- Stops two ball bearings from creeping out of a robot's wrist casting.
- Datum: the first bearing's centre, on the casting's flat floor. The second lies 76 mm along X. Both have 68 mm outer rings, flush with the floor, and 40 mm shafts that turn.
- Spiral gears push each bearing outwards with up to 0.8 kN.
- Over the second bearing a pulley flange, 70 mm across, turns 7 mm above the floor.
- A fixed post, 16 mm in diameter, stands at X 129, Y 27.
- The casting's wall curves round the first bearing at 50 mm radius. The flat floor ends at 48 mm, at a step 2 mm high. The floor may be tapped.
- Dry belt space; 400 a year.

One plate over both bearings needs fewer screws than two rings, and can't turn.

Its two 62 mm holes overlap each 68 mm outer ring by 3 mm and stay well clear of the turning shafts. Sheet of 3 mm S235 leaves 4 mm under the pulley flange. Screw heads wouldn't fit there, so the three M5 stand outside the flange's circle: two between the bearings at X 38, Y ±36, and one beyond the second at X 122. Together they hold 1.6 kN at most, a light load for M5.

The outline narrows at both ends. At the first bearing it reaches 43 mm from the centre, so it lies flat inside the step at 48 mm, and at the other the slanted edge passes the post with 1.6 mm to spare. It is the same above and below the X axis, so it fits either face up. Laser-cut, tumbled and zinc plated, it needs no machining.

The part in CadQuery (millimetres):

```python
"""Bearing plate.

The first bearing's centre, the brief's datum, lies at x = -268 here, and z = 0 is the casting's floor.
"""

import cadquery as cq

CLEAR = {3: 3.4, 4: 4.5, 5: 5.5, 6: 6.6, 8: 9, 10: 11, 12: 13.5, 16: 17.5, 20: 22, 24: 26}
CROSS = {"A5": -268, "A6": -192}  # cross shafts of the mitre gears
PLATE_SCREWS = [(-230, 36), (-230, -36), (-146, 0)]

CROSS_AXES = [(x, 0) for x in CROSS.values()]

rear, front = CROSS.values()
corners = [(rear - 40, -14), (rear - 20, -39), (front + 20, -48), (front + 54, -12), (front + 54, 12), (front + 20, 48), (rear - 20, 39), (rear - 40, 14)]

plate = (
    cq.Workplane("XY")
    .polyline(corners)
    .close()
    .extrude(3)
    .edges("|Z")
    .fillet(8)
    .faces(">Z")
    .workplane(origin=(0, 0, 0))
    .pushPoints(CROSS_AXES)
    .hole(62)
    .pushPoints(PLATE_SCREWS)
    .hole(CLEAR[5])
)

result = plate
```
